- Leads current from the top of a thyristor chip to the next copper track: 58 A rms, and 1000 A peak for a 10 ms half-wave.
- Datum: chip centre, at its top face; x points towards the track.
- Chip: 8.2 mm square, 0.4 mm thick. Its cathode metal reaches 3.8 mm from the centre. A round gate contact, 2 mm across, sits in one corner, 2.9 mm from the centre both ways.
- The chip's edge and the track it stands on, which ends at x 4.4, are at up to 1200 V against this part.
- Landing: x 5.4 to 7.7, 0.4 mm below the chip's top.
- Both ends are soldered, and temperature swings by 80 K. Silicone gel surrounds it.
- 180,000 a year.

A strip of 0.5 mm copper, 4.6 mm wide, comes off a progressive die. Its section of 2.3 mm² warms by about 5 K in the 1000 A half-wave, or 7 K if it starts at 125 °C. The strip is set 0.9 mm off the chip's centre when placed, which keeps it 0.5 mm from the gate contact.

The land on the chip runs from x −3.2 to 2. A slot of 2.8 × 0.8 mm in it eases the stress that copper puts on silicon as they expand differently.

From there the strip arches 1 mm above the chip and comes down at 45°. Its nearest point to the chip's edge is 0.8 mm away, with gel between. The far end steps 0.4 mm lower, to sit flat on the track, and stops at x 7.5. The bends have an inside radius of one thickness.

The part in OpenSCAD (millimetres):

```openscad
// Cathode clip.

$fn = 96;
eps = 0.01;

CHIP_T = 0.4;
CLIP_W = 4.6;
CLIP_T = 0.5;
CLIP_ARCH = 1;
CLIP_Y = [-3.2, 2, 4.2, 7.5];
CLIP_SLOT_L = 2.8;
CLIP_SLOT_W = 0.8;
CLIP_SLOT_Y = -0.8;

function heading(a, b) = atan2(b[1] - a[1], b[0] - a[0]);
function left(h) = [-sin(h), cos(h)];

// Arc of a bend at corner b, for the line at distance s to the left of the centre line.
function bend(a, b, c, r, s) =
    let (
        h0 = heading(a, b),
        h1 = heading(b, c),
        turn = sign(h1 - h0),
        centre = b + turn * r / cos((h1 - h0) / 2) * left((h0 + h1) / 2),
        n = max(1, round($fn * abs(h1 - h0) / 360))
    )
    [for (i = [0:n]) centre - (turn * r - s) * left(h0 + (h1 - h0) * i / n)];

// One side of a strip, at distance s to the left of its centre line.
function side(path, r, s) =
    let (n = len(path) - 1)
    [
        path[0] + s * left(heading(path[0], path[1])),
        for (i = [1:n - 1]) each bend(path[i - 1], path[i], path[i + 1], r, s),
        path[n] + s * left(heading(path[n - 1], path[n]))
    ];

// Side view of a strip of thickness t along a centre line, bent to an inside radius of t.
module section(path, t) {
    upper = side(path, 1.5 * t, t / 2);
    lower = side(path, 1.5 * t, -t / 2);
    polygon(concat(upper, [for (i = [len(lower) - 1:-1:0]) lower[i]]));
}

// Centre line of a bridge from a chip's top, over its edge, down to a track.
function arch(t, start, rise, fall, end, height, ramp) =
    let (top = t / 2 + height, low = t / 2 - CHIP_T)
    [
        [start, t / 2],
        [rise, t / 2],
        [rise + ramp, top],
        [fall, top],
        [fall + ramp * (top - low) / height, low],
        [end, low]
    ];

CLIP_PATH = arch(CLIP_T, CLIP_Y[0], CLIP_Y[1], CLIP_Y[2], CLIP_Y[3], CLIP_ARCH, CLIP_ARCH);

module slot(l, w) {
    hull()
        for (x = [-1, 1])
            translate([x * (l - w) / 2, 0])
                circle(d = w);
}

difference() {
    rotate([90, 0, 0])
        linear_extrude(height = CLIP_W, center = true)
            section(CLIP_PATH, CLIP_T);

    // eases the stress on the chip
    translate([CLIP_SLOT_Y, 0, -eps])
        linear_extrude(height = CLIP_T + 2 * eps)
            slot(CLIP_SLOT_L, CLIP_SLOT_W);
}
```
